This housing turns on a robot's elbow and carries the forearm and four motors. Datum: elbow axis in the robot's middle plane; x forward, y left, z up.

- Elbow reducer: 186 mm pilot, flange seat at y −108, twelve M10 on 204 mm. Its 130 mm square motor lies on the axis, y −62 to 112, on a 182 mm disc.
- Three motors, 100 mm square with corners bevelled by 10 mm, 186 long, 72 mm pilots, flanges at x −13, at y/z 64/260, −44/224 and 44/126. They shift 0.25 mm to set their gears; the last two carry 69 mm gears.
- Gear case: joint at x 92, eight M8. Bearings: 37 mm at y/z 0/175, 42 mm at 96/210.
- Two covers close the motor room: the rear one on x −50 with eight M5, and that of the cable entry, 150 by 78 mm, on x 84 at y/z 98/−8 with four M5.
- Two rubber stops on the lower arm at 160 mm radius, y −152 to −120, 25° either side of the arm's line to the shoulder; each is 44 mm wide radially and 46 mm long. From a forearm square to the arm, the elbow turns 180° up and 75° down, and meets them 2° later.

Elbow peak 3,060 Nm; the forearm bends the joint with 950 Nm. Gears run in oil, motors dry. Weight loads the shoulder. 1,500 a year.

The housing hangs at the end of the lower arm, so it is aluminium A356. Its pockets and 1,500 a year suit sand casting, with walls of about 9 mm.

A barrel of 240 mm diameter holds the elbow reducer. Above and beside it one wall divides the housing: gears in oil in front, motors dry behind. At the motor faces this wall is 27 mm thick, enough for blind screw holes.

The pilot bores are 72.5 mm, which gives the 0.25 mm shift. For the two motors with 69 mm gears they run right through the wall, so each motor goes in with its gear on. The 42 mm bearing sits in a raised boss, which keeps metal between the oil and the motor screw hole behind it.

A lug on the barrel reaches out to 182 mm radius and so meets each rubber stop over its whole width.

The model, in build123d:

```python
"""Arm housing."""

import math
from collections import namedtuple
from functools import cache
from build123d import *

ARM_LENGTH = 900
TUBE_Z = 175
RANGES = ((-180, 180), (-90, 150), (-180, 75), (-400, 400), (-125, 120), (-400, 400))
OVERRUN = 2  # degrees past a range at which the stop meets
STOCK, LEAD_IN, END_FLOAT, SHIM = 3, 0.8, 0.3, 1
FOAM = 2
RING_LEAD = {"lead": 1.2, "slope": 30}
WIDE_SLIP = 0.06
SLIP = 0.04
SNUG = 0.01
PLUG_FACE, PLUG_STOCK, DOWEL = 20, 1.5, (8, 20)
MARK_D, MARK_DEPTH = 6, 6  # each axis has a notch and a notch or hole that a gauge pin lines up at zero
PITCH = {3: 0.5, 4: 0.7, 5: 0.8, 6: 1, 8: 1.25, 10: 1.5, 12: 1.75, 16: 2, 20: 2.5}
FINE, DRILL_POINT = 1.5, 140  # pitch of glands and oil plugs; angle of the drills
Ring = namedtuple("Ring", "bore outside width")
Bolts = namedtuple("Bolts", "size count circle start", defaults=(0,))
Reducer = namedtuple("Reducer", "output_d output_bolts case_d case_z flange_d flange_z seat_z pilot_z rear_d length case_bolts bore ratio")
REDUCER_3 = Reducer(160, Bolts(10, 12, 124, 15), 186, 9, 221, 29, 49, 76, 184, 80, Bolts(10, 12, 204, 15), 32, 145)
Motor = namedtuple("Motor", "side corner bolts pilot flange length box shaft nose bore screw")
WRIST_MOTOR = Motor(100, 10, Bolts(6, 4, 115, 45), 72, 12, 186, 0, 25, 25, 14, 6)
PILOT_HEIGHT = 5
MESH_SHIFT = 0.5  # play of the pilots of motors 4, 5 and 6, the three 100 mm ones, which are slid into mesh before their screws are tightened
Gear = namedtuple("Gear", "module teeth width thinning", defaults=(0.01,))  # thinning: its share of the play; a mesh that is set gets 0.02 at its tightest place
PINION_4, LAY_WHEEL, LAY_PINION, TUBE_WHEEL = Gear(1, 17, 23), Gear(1, 102, 20), Gear(1.5, 17, 42), Gear(1.5, 119, 36)
SHAFT_GEAR = Gear(1.5, 44, 12)


def centres(a, b):
    return a.module * (a.teeth + b.teeth) / 2


def polar(radius, angle, about=(0, 0)):
    return about[0] + radius * math.cos(math.radians(angle)), about[1] + radius * math.sin(math.radians(angle))


Hub = namedtuple("Hub", "z face seat inside cover_y opening cover_d cover_bolts relief")
ELBOW_HUB = Hub(ARM_LENGTH, -152, -157, -177, -238, 148, 182, Bolts(5, 6, 166), 202)
Damper = namedtuple("Damper", "radius angle length width height")
ELBOW_DAMPER = Damper(160, 25, 46, 44, 32)
BARREL_R = 120
BARREL_RIGHT = -149
BARREL_LEFT = -61
SEAM_X = -52
MOTOR_X = -13
GEAR_FLOOR = 14
JOINT_X = 92
FRONT_X = 84
HOUSING_WALL = 9
SEAM = [(-58, -118, 12), (120, -104, 60), (200, -84, 24), (200, 140, 12), (171, 165, 6), (171, 290, 16), (126, 331, 20), (-65, 331, 30), (-112, 280, 30), (-112, 112, 12), (-58, 112, 6)]
EAR_WAYS = {(178, 186): 180, (166, 305): 228, (-92, 313): 317, (30, 338): 270, (40, -117): 95}  # each ear's screw, and the direction from it to the wall
COVER_EARS, COVER_SUNK = list(EAR_WAYS), [(192, 98), (192, -48), (-104, 140)]
GEAR_CASE = [(-111, 110, 26), (-16, 57, 40), (50, 57, 40), (170, 172, 14), (170, 284, 16), (122, 324, 20), (-63, 324, 30), (-111, 272, 30)]
GEAR_ROOM_BOTTOM = 81
GEAR_SCREWS = [(-98, 258), (-98, 122), (-52, 311), (55, 311), (153, 281), (157, 184), (108, 130), (28, 69)]
GEAR_DOWELS = [(0, 314), (134, 154)]
MOTOR_CASE = [(-66, -118, 4), (120, -103, 60), (199, -83, 24), (199, 96, 20), (-66, 96, 4)]
MOTOR_ROOM = [(-70, -73), (74, -73, 20), (74, 73, 24), (-70, 73)]  # (x, z)
ENTRY_AT = (98, -8)
ENTRY_WINDOW = (122, 72, 56)
ENTRY_SCREWS = [(ENTRY_AT[0] + u, ENTRY_AT[1] + s * 33) for u in (-40, 69) for s in (1, -1)]
FRONT_PADS, SIDE_HOLES, SIDE_Y = [(92, 44), (128, 54)], [(-38, 203), (-38, 283)], SEAM[4][0]
TUBE_AT, LAY_ANGLE, MOTOR_4_ANGLE, MOTOR_5_ANGLE = (0, TUBE_Z), 20, 122, 132
LAY_AT = polar(centres(LAY_PINION, TUBE_WHEEL), LAY_ANGLE, TUBE_AT)
WRIST_MOTORS_AT = [polar(centres(PINION_4, LAY_WHEEL), MOTOR_4_ANGLE, LAY_AT), *(polar(centres(SHAFT_GEAR, SHAFT_GEAR), MOTOR_5_ANGLE + a, TUBE_AT) for a in (0, 180))]
REAR_GEARS_X = 20
CLIP_BOSS = (50, 4)
B6302 = Ring(15, 42, 13)
B6904 = Ring(20, 37, 9)
MOTOR_FLANGE_D = 182
MOTOR_FLANGE_Y = -71
MOTOR_FLANGE_BORE_END = BARREL_LEFT + 2  # the bore runs out past the barrel's cast face, and leaves no fin
SETTING_BORE = 58
LAY_BOSS = (56, 4)
LAY_BEARING_X = REAR_GEARS_X - SHIM - B6302.width
Clip = namedtuple("Clip", "groove edge width slot")  # DIN 471 and 472: diameters of groove and free edge, widths of ring and groove
SHAFT_CLIPS = {15: Clip(14.3, 18.7, 1, 1.1), 20: Clip(19, 23.5, 1.2, 1.3), 35: Clip(33, 40.8, 1.5, 1.6), 40: Clip(37.5, 46, 1.75, 1.85)}
BORE_CLIPS = {32: Clip(33.7, 27.3, 1.2, 1.3), 37: Clip(39, 32, 1.5, 1.6), 42: Clip(44.5, 36, 1.75, 1.85), 55: Clip(58, 48, 2, 2.15), 62: Clip(65, 55, 2, 2.15)}
CLIPS = SHAFT_CLIPS | BORE_CLIPS
WAYS = {"+X": (1, 0, 0), "-X": (-1, 0, 0), "+Y": (0, 1, 0), "-Y": (0, -1, 0), "+Z": (0, 0, 1), "-Z": (0, 0, -1)}
CUT = Mode.SUBTRACT


def facing(up, at=(0, 0, 0)):
    """The plane through a point that looks along a named axis or a vector."""
    normal = Vector(WAYS.get(up, up)).normalized()
    across = Vector(0, 1, 0) if abs(normal.X) > 0.9 else Vector(1, 0, 0)
    return Plane(at, across - normal * across.dot(normal), normal)


def circle_of(bolts):
    return [polar(bolts.circle / 2, bolts.start + 360 * k / bolts.count) for k in range(bolts.count)]


def spread(up, at, points):
    """Points of a face, in the piece's coordinates."""
    return [tuple(facing(up, at).from_local_coords(p)) for p in points]


def oblong(length, width, radius=0, at=(0, 0)):
    return [(at[0] + u * length / 2, at[1] + v * width / 2, radius) for u, v in ((-1, -1), (1, -1), (1, 1), (-1, 1))]


def corners_of(points):
    """Each corner with its radius and the directions to its two neighbours."""
    spots = [Vector(*p[:2]) for p in points]
    for k, spot in enumerate(spots):
        yield spot, (*points[k], 0)[2], (spots[k - 1] - spot).normalized(), (spots[(k + 1) % len(spots)] - spot).normalized()


def inset(points, wall):
    """An anticlockwise outline, moved in by a wall."""
    moved = []
    for spot, radius, back, on in corners_of(points):
        a, b = Vector(back.Y, -back.X), Vector(-on.Y, on.X)
        spot += (a + b) * (wall / (1 + a.dot(b)))
        moved.append((spot.X, spot.Y, max(radius - math.copysign(1, on.cross(back).Z) * wall, 2)))
    return moved


def outline(points, plane=Plane.XY):
    """The sketch of an outline with rounded corners."""
    edges, ends = [], []
    for spot, radius, back, on in corners_of(points):
        half = math.radians(back.get_angle(on)) / 2
        reach = radius / math.tan(half)
        ends.append((spot + back * reach, spot + (back + on).normalized() * (radius / math.sin(half) - radius) if radius else None, spot + on * reach))
    for (start, crown, end), following in zip(ends, ends[1:] + ends[:1]):
        if crown is not None:
            edges.append(Edge.make_three_point_arc(start, crown, end))
        edges.append(Edge.make_line(end, following[0]))
    return plane * Face(Wire(edges))


def prism(axis, shape, start, end, mode=Mode.ADD):
    """Extrudes an outline or a sketch along X (drawn in y, z), Y (x, z) or Z (x, y)."""
    plane = {"X": Plane.YZ.offset(start), "Y": Plane.XZ.offset(-start), "Z": Plane.XY.offset(start)}[axis]
    extrude(outline(shape, plane) if isinstance(shape, list) else plane * shape, end - start, dir=WAYS["+" + axis], mode=mode)


def turned(section, plane=Plane.XY, mode=Mode.ADD):
    """Revolves a section about the normal of a plane."""
    revolve(outline(section, Plane(plane.origin, plane.x_dir, -plane.y_dir)), Axis(plane.origin, plane.z_dir), mode=mode)


def rounds(axis, points, d, start, end, mode=Mode.ADD):
    """Round bosses or plain holes along an axis."""
    with BuildSketch() as circles:
        with Locations(*points):
            Circle(d / 2)
    prism(axis, circles.sketch, start, end, mode)


Seat = namedtuple("Seat", "name up at d height cored lead island slope", defaults=(0, 0, 0, 45))
Land = namedtuple("Land", "name up at shape height pocket", defaults=(False,))
Groove = namedtuple("Groove", "name up at d height bore")
Band = namedtuple("Band", "name up at shape width height")
Drilled = namedtuple("Drilled", "name up at d depth reamed sunk", defaults=(False, 0))
Tapped = namedtuple("Tapped", "name up at d depth pitch drilled", defaults=(0, 0))


def tap_drill(hole):
    """Pitch, drill diameter and drilled depth of a tapped hole."""
    pitch = hole.pitch or PITCH[hole.d]
    return pitch, round(hole.d - pitch + 0.01, 1), hole.drilled or hole.depth + 2.5 * pitch


def point_of(d):
    return d / 2 / math.tan(math.radians(DRILL_POINT / 2))


def section_of(cut):
    r = cut.d / 2
    if isinstance(cut, Tapped):
        _, drill, deep = tap_drill(cut)
        return [(0, 1), (r, 1), (r, -cut.depth), (drill / 2, -cut.depth), (drill / 2, -deep), (0, -deep - point_of(drill))]
    if isinstance(cut, Drilled):
        mouth = [(cut.sunk / 2, 1), (cut.sunk / 2, 0), (r, r - cut.sunk / 2)] if cut.sunk else [(r, 1)]
        return [(0, 1), *mouth, (r, -cut.depth), (0, -cut.depth - point_of(cut.d))]
    lead, island = (cut.lead, cut.island / 2) if isinstance(cut, Seat) else (0, 0)
    return [(island, 0), (r, 0), *([(r, cut.height - lead / math.tan(math.radians(cut.slope)))] if lead else []), (r + lead, cut.height), (island, cut.height)]


def machine(cuts):
    """Cuts a list of machined features into the part that is being built."""
    for cut in cuts:
        with BuildPart(mode=Mode.PRIVATE) as cutter:
            if isinstance(cut, Land):
                prism("Z", cut.shape, 0, cut.height)
            elif isinstance(cut, Band):
                prism("Z", cut.shape, 0, cut.height)
                prism("Z", inset(cut.shape, cut.width), 0, cut.height, CUT)
            else:
                turned(section_of(cut))
        add([facing(cut.up, at).location * cutter.part for at in cut.at], mode=CUT)


def plug_boss(up, at):
    turned([(0, -14), (14, -14), (13, PLUG_STOCK, 1), (0, PLUG_STOCK)], facing(up, at))


def oil_port(up, at, depth, drilled=0):
    """The spot face and the thread for an oil plug."""
    return [Seat("oil plug face", up, [at], PLUG_FACE, STOCK), Tapped("oil plug", up, [at], 12, depth, FINE, drilled)]


def zero_mark(axis, up, mouth, depth=MARK_DEPTH, stock=0):
    return Seat(f"zero mark of axis {axis}", up, [tuple(Vector(mouth) - Vector(WAYS[up]) * depth)], MARK_D, depth + stock)


def dowel_hole(up, at, tight):
    return Drilled("dowels", up, at, DOWEL[0] + (-2 * SNUG if tight else SLIP / 2), DOWEL[1] / 2 + 2, reamed=True)


def spun(point, angle):
    return tuple(Vector(*point).rotate(Axis.Z, angle))[:2]


def across(x, points):
    return [(x, y, z) for y, z in points]


def swung(points, angle, about=(0, 0)):
    """An outline (x, z) turned about a crosswise axis, forward from upright."""
    return [(about[0] + spun(p[:2], -angle)[0], about[1] + spun(p[:2], -angle)[1], *p[2:]) for p in points]


BARREL_SEAT, REAR_FACE_X = ELBOW_HUB.seat + REDUCER_3.seat_z, SEAM_X + FOAM
HOUSING_PLUGS_AT = [*(("-X", (-117, -78, s * 45)) for s in (1, -1)), ("+Z", (50, 100, 329))]


def gear_opening():
    """The sketch of the room behind the gear cover, between the bosses of its screws."""
    with BuildSketch() as opening:
        add(outline(inset(GEAR_CASE, HOUSING_WALL)))
        Rectangle(400, 2 * GEAR_ROOM_BOTTOM, mode=CUT)
        with Locations(*GEAR_SCREWS, *GEAR_DOWELS):
            Circle(11, mode=CUT)
    return opening.sketch


def on_tube(x):
    return x, 0, TUBE_Z


def lofted(rows, mode=Mode.ADD, ruled=True):
    """Lofts outlines (y, z) that stand at places along x."""
    loft([outline(points, Plane.YZ.offset(x)) for x, points in rows], ruled=ruled, mode=mode)


@cache
def arm_housing_casting():
    damper = ELBOW_DAMPER
    reach = damper.radius + damper.width / 2
    lower = swung([(-damper.length / 2, 100), (-damper.length / 2, reach, 3)], 180 - RANGES[2][1] - OVERRUN - damper.angle)
    upper = swung([(damper.length / 2, reach, 3), (damper.length / 2, 100)], 180 - RANGES[2][0] + OVERRUN + damper.angle)
    with BuildPart() as gear_room:
        prism("X", gear_opening(), GEAR_FLOOR, JOINT_X + 10)
        rounds("Y", [(0, 0)], 2 * BARREL_R - 8, BARREL_RIGHT, BARREL_LEFT - 8, CUT)
        rounds("Y", [(0, 0)], REDUCER_3.case_d + 2 * HOUSING_WALL, BARREL_RIGHT, BARREL_LEFT + HOUSING_WALL, CUT)
        rounds("X", [TUBE_AT], CLIP_BOSS[0], GEAR_FLOOR, GEAR_FLOOR + CLIP_BOSS[1] + 1, CUT)
        rounds("X", [LAY_AT], LAY_BOSS[0], GEAR_FLOOR, GEAR_FLOOR + LAY_BOSS[1] + STOCK, CUT)
    with BuildPart() as motor_bay:
        prism("X", inset(SEAM, HOUSING_WALL), SEAM_X - 10, -7)
        for at in WRIST_MOTORS_AT:
            prism("X", oblong(WRIST_MOTOR.side + 1, WRIST_MOTOR.side + 1, 10, at), MOTOR_X - STOCK, 0, CUT)
        rounds("X", WRIST_MOTORS_AT[:1], SETTING_BORE, SEAM_X, GEAR_FLOOR + 1)
        rounds("X", WRIST_MOTORS_AT[1:], WRIST_MOTOR.pilot - 2 * STOCK, SEAM_X, GEAR_FLOOR + 1)
        prism("Y", MOTOR_ROOM, BARREL_LEFT, 190)
        rounds("X", COVER_SUNK, 16, SEAM_X - 10, SEAM_X + 24, CUT)
        rounds("Y", SIDE_HOLES, 16, SIDE_Y - 18, SIDE_Y, CUT)
        rounds("Y", [(0, 0)], MOTOR_FLANGE_D - 2 * STOCK, BARREL_RIGHT, BARREL_LEFT)
        rounds("Y", [(0, 0)], REDUCER_3.flange_d + 4, BARREL_RIGHT, BARREL_SEAT - STOCK)
        prism("X", oblong(*ENTRY_WINDOW[1:], 12, (ENTRY_WINDOW[0], ENTRY_AT[1])), 60, FRONT_X + 10)
    with BuildPart() as blend:  # from the barrel to the front wall: it roofs the bore of the motor flange, behind the cables
        roof_r, roof_y = MOTOR_FLANGE_D / 2 + STOCK, BARREL_LEFT + HOUSING_WALL
        turned([(0, BARREL_LEFT), (roof_r + HOUSING_WALL, BARREL_LEFT), (roof_r, roof_y, 6), (0, roof_y)], facing("+Y"))
        split(bisect_by=Plane.YZ)
    with BuildPart() as casting:
        lofted([(SEAM_X - STOCK, SEAM), (-4, SEAM), (4, inset(SEAM, 4))])
        lofted([(-10, [(y, z + 6 * (z > 250), r) for y, z, r in GEAR_CASE]), (JOINT_X + STOCK, GEAR_CASE)])
        lofted([(-30, MOTOR_CASE), (FRONT_X - 14, MOTOR_CASE), (FRONT_X, [(y - 12 * (y > 150), z - math.copysign(8, z), r) for y, z, r in MOTOR_CASE])])
        turned([(0, BARREL_RIGHT), (BARREL_R - 1, BARREL_RIGHT, 2), (BARREL_R, BARREL_LEFT, 5), (0, BARREL_LEFT)], facing("+Y"))
        add(blend.part)
        prism("Y", lower + upper, BARREL_RIGHT + 1, ELBOW_HUB.face + damper.height)  # the lug meets each damper over its whole width
        prism("X", oblong(10, 208, at=(BARREL_LEFT + 3, 0)), REAR_FACE_X, 0)  # closes the wall against the barrel
        for at in FRONT_PADS:
            lofted([(FRONT_X - 1, oblong(26, 14, 6, at)), (FRONT_X + 4, oblong(21, 9, 3.5, at))])
        for y, z in COVER_EARS:
            turned([(0, -STOCK), (9, -STOCK), (9, 20, 6), (0, 26)], facing("+X", (SEAM_X, y, z)))
        for spot in HOUSING_PLUGS_AT:
            plug_boss(*spot)
        add(gear_room.part, mode=CUT)
        add(motor_bay.part, mode=CUT)
    return casting.part


ARM_HOUSING_CUTS = [
    Land("rear cover face", "-X", [(REAR_FACE_X, 74, 110)], oblong(268, 480, 10), STOCK + FOAM),
    Land("rear cover face over the barrel", "-X", [(REAR_FACE_X, -82, 222)], oblong(72, 224, 10), STOCK + FOAM),
    Land("motor faces", "-X", across(MOTOR_X, WRIST_MOTORS_AT), oblong(WRIST_MOTOR.side + 4, WRIST_MOTOR.side + 4, 10), STOCK),
    Seat("pilot of motor 4", "-X", across(MOTOR_X + PILOT_HEIGHT + 1, WRIST_MOTORS_AT[:1]), WRIST_MOTOR.pilot + MESH_SHIFT, PILOT_HEIGHT + 1, cored=SETTING_BORE - 2, lead=LEAD_IN),
    Seat("pilots of motors 5 and 6", "-X", across(GEAR_FLOOR + 1, WRIST_MOTORS_AT[1:]), WRIST_MOTOR.pilot + MESH_SHIFT, GEAR_FLOOR + 1 - MOTOR_X, cored=WRIST_MOTOR.pilot - 8, lead=LEAD_IN),
    Tapped("wrist motors", "-X", [p for at in across(MOTOR_X, WRIST_MOTORS_AT) for p in spread("-X", at, circle_of(WRIST_MOTOR.bolts))], 6, 12, drilled=13.6),
    Tapped("rear cover", "-X", across(REAR_FACE_X, COVER_EARS + COVER_SUNK), 5, 12),
    # The gear cover carries the forearm: it is bolted on metal to metal, with anaerobic flange sealant.
    Land("gear cover face", "+X", [(JOINT_X, 0, 0)], inset(GEAR_CASE, -1), STOCK),
    Seat("boss of wheel 6", "+X", [on_tube(GEAR_FLOOR + CLIP_BOSS[1])], CLIP_BOSS[0] + 2, 1),
    Seat("bearing of wheel 6", "+X", [on_tube(GEAR_FLOOR - B6904.width)], B6904.outside, B6904.width + CLIP_BOSS[1], lead=0.5),
    Groove("circlip of wheel 6", "+X", [on_tube(GEAR_FLOOR)], CLIPS[B6904.outside].groove, CLIPS[B6904.outside].slot, B6904.outside),
    Seat("room behind the inner ring", "+X", [on_tube(GEAR_FLOOR - B6904.width - 1)], 28, 1),
    Seat("boss of the layshaft", "+X", [(GEAR_FLOOR + LAY_BOSS[1], *LAY_AT)], LAY_BOSS[0] + 4, STOCK),
    Seat("layshaft bearing", "+X", [(LAY_BEARING_X - END_FLOAT, *LAY_AT)], B6302.outside, GEAR_FLOOR + LAY_BOSS[1] - LAY_BEARING_X + END_FLOAT, lead=0.5),
    Seat("room behind its inner ring", "+X", [(LAY_BEARING_X - END_FLOAT - 1, *LAY_AT)], 30, 1),
    Tapped("gear cover", "+X", across(JOINT_X, GEAR_SCREWS), 8, 16),
    dowel_hole("+X", across(JOINT_X, GEAR_DOWELS), True),
    Tapped("entry cover", "+X", across(FRONT_X, ENTRY_SCREWS), 5, 14),
    Seat("face for reducer 3", "-Y", [(0, BARREL_SEAT, 0)], REDUCER_3.flange_d + 2, STOCK, cored=MOTOR_FLANGE_D - 8),
    Seat("pilot of reducer 3", "-Y", [(0, MOTOR_FLANGE_Y, 0)], REDUCER_3.case_d + WIDE_SLIP, MOTOR_FLANGE_Y - BARREL_SEAT, cored=MOTOR_FLANGE_D - 8, **RING_LEAD),
    Seat("motor flange", "-Y", [(0, MOTOR_FLANGE_BORE_END, 0)], MOTOR_FLANGE_D + 0.2, MOTOR_FLANGE_BORE_END - MOTOR_FLANGE_Y, cored=MOTOR_FLANGE_D - 8, **RING_LEAD),
    zero_mark(3, "-Y", (0, BARREL_RIGHT, -BARREL_R), 2 * MARK_DEPTH),
    Tapped("reducer 3", "-Y", spread("+Y", (0, BARREL_SEAT, 0), circle_of(REDUCER_3.case_bolts)), 10, 23),
    Tapped("accessory holes", (0, 1, 0), [(x, SIDE_Y, z) for x, z in SIDE_HOLES], 8, 10),
    *(cut for spot in HOUSING_PLUGS_AT for cut in oil_port(*spot, 19, 42)),
]


@cache
def make_arm_housing():
    with BuildPart() as housing:
        add(arm_housing_casting())
        machine(ARM_HOUSING_CUTS)
    return housing.part


result = make_arm_housing()
```
